A toy robot's head and neck stand on this foot, which lets them swivel and lean and must hold them wherever a child sets them. Datum is the top of the body's deck. The foot plugs into a 6 mm round hole there, 3.4 mm deep, and can be pulled out and plugged in elsewhere. The neck's pivot pin lies 7 mm above the deck, is 3.8 mm thick, and crosses between two cheeks that stand 4.2 mm apart. Head and neck weigh 0.2 N and ask up to 5 mN·m at the pivot. The toy stands in the sun for hours, so the grip must not fade away. Make 200,000 a year.

Friction that lasts needs a spring rather than a tight hole. The lug is therefore a fork: its bore is 3.6 mm, so the 3.8 mm pin holds it open by 0.2 mm. A 1 mm slit at the tip and a 2.6 mm slot below the bore leave two prongs of 1.5 mm, which bend instead of being crushed. Acetal takes that strain for long and slides without sticking. Some grip will still relax in the heat, which has to be tested.

The lug is 4.0 mm wide, for 0.1 mm at each cheek. A bevelled disc, 15 mm across, rests on the deck and takes the tipping moment, which the short plug alone would carry badly.

The plug is a hexagon with three corners standing 0.2 mm over the hole's size. It swivels stiffly and still pulls out by hand. A slot cores it across. The piece is moulded, parted through its axis.

The model, in FreeCAD:

```python
"""Neck foot. A bevelled disc with the lug of the neck's lower pivot, and a plug that swivels in the deck's socket or an end wall's; z = 0 is the deck's middle."""

import math
import FreeCAD as App
import Part
from FreeCAD import Vector

CRUSH = 0.2  # interference of a push fit, on the diameter; it lies on narrow ribs, so a thumb overcomes it
SLIP = 0.1  # play of the plug's three cut-back corners in the hole, on the diameter
DECK_Z = 65.6
NECK_SOCKET_BOTTOM = 62.9
END_SOCKET_D = 6.0
NECK_Z = 73.3
PIVOT_D = 3.6
EYE_R = 2.8
FOOT_LUG_Y = 2.0
SLIT, LUG_SLOT = 1.0, 2.6  # the lug is a fork, slit at the tip and slotted down to the root
FOOT_R = 7.5


def turned(profile):
    """A body of revolution about Z from its (radius, z) corners."""
    points = [Vector(r, 0, z) for r, z in profile]
    face = Part.Face(Part.makePolygon(points + points[:1]))
    return face.revolve(Vector(0, 0, 0), Vector(0, 0, 1), 360)


def hex_bar(af, profile):
    """A hexagon along Z, corners on X, trimmed to a turned profile."""
    heights = [z for _, z in profile]
    r = af / 2 / math.cos(math.radians(30))
    points = [
        Vector(r * math.cos(math.radians(a)), r * math.sin(math.radians(a)), min(heights))
        for a in range(0, 360, 60)
    ]
    face = Part.Face(Part.makePolygon(points + points[:1]))
    bar = face.extrude(Vector(0, 0, max(heights) - min(heights)))
    return bar.common(turned(profile)).removeSplitter()


def hex_end(af, d, z0, z1):
    """A hexagonal shaft end with rounded corners, from its root z0 to its chamfered tip z1."""
    return hex_bar(af, [(0, z0), (d / 2, z0), (d / 2, z1 - math.copysign(0.4, z1 - z0)), (af / 2 - 0.2, z1), (0, z1)])


def ribbed(d, z0, z1):
    """A shank for a round hole d: a hexagon with three corners that stand proud and crush, and three that are cut back."""
    shank = hex_end(0.87 * (d + CRUSH), d + CRUSH, z0, z1)
    block = Part.makeBox(d, d, abs(z1 - z0), Vector((d - SLIP) / 2, -d / 2, min(z0, z1)))
    for angle in (60, 180, 300):
        shank = shank.cut(block.rotated(Vector(0, 0, 0), Vector(0, 0, 1), angle))
    return shank.removeSplitter()


def cross_slot(z0, z1, width, y):
    """A round-ended slot along Z from z0 to z1, running across from -y to y."""
    r = width / 2
    low, high = z0 + r, z1 - r
    wire = Part.Wire([
        Part.Arc(Vector(-r, -y, low), Vector(0, -y, z0), Vector(r, -y, low)).toShape(),
        Part.LineSegment(Vector(r, -y, low), Vector(r, -y, high)).toShape(),
        Part.Arc(Vector(r, -y, high), Vector(0, -y, z1), Vector(-r, -y, high)).toShape(),
        Part.LineSegment(Vector(-r, -y, high), Vector(-r, -y, low)).toShape(),
    ])
    return Part.Face(wire).extrude(Vector(0, 2 * y, 0))


seat, pivot, tip = 0.7, NECK_Z - DECK_Z, NECK_SOCKET_BOTTOM - DECK_Z
foot = turned([(0, seat), (FOOT_R, seat + 0.1), (FOOT_R, seat + 1.2), (FOOT_R - 1.5, seat + 2.4), (0, seat + 2.6)])
foot = foot.fuse(ribbed(END_SOCKET_D, seat + 1, tip)).removeSplitter()

right, left = Vector(EYE_R, -FOOT_LUG_Y, pivot), Vector(-EYE_R, -FOOT_LUG_Y, pivot)
bottom_left = Vector(-EYE_R, -FOOT_LUG_Y, 2 * seat)
bottom_right = Vector(EYE_R, -FOOT_LUG_Y, 2 * seat)
outline = Part.Wire([
    Part.Arc(right, Vector(0, -FOOT_LUG_Y, pivot + EYE_R), left).toShape(),
    Part.LineSegment(left, bottom_left).toShape(),
    Part.LineSegment(bottom_left, bottom_right).toShape(),
    Part.LineSegment(bottom_right, right).toShape(),
])
lug = Part.Face(outline).extrude(Vector(0, 2 * FOOT_LUG_Y, 0))
lug = lug.cut(Part.makeCylinder(PIVOT_D / 2, 4 * FOOT_LUG_Y, Vector(0, -2 * FOOT_LUG_Y, pivot), Vector(0, 1, 0)))
lug = lug.cut(Part.makeBox(SLIT, 4 * FOOT_LUG_Y, 2 * EYE_R, Vector(-SLIT / 2, -2 * FOOT_LUG_Y, pivot)))
lug = lug.cut(cross_slot(seat + 2.8, pivot, LUG_SLOT, 2 * FOOT_LUG_Y))
foot = foot.fuse(lug).removeSplitter()

# the plug is cored across
core = seat - tip - 0.2
foot = foot.cut(cross_slot(tip - core, tip + core, 1.6, END_SOCKET_D)).removeSplitter()

result = foot
Part.show(result)
```
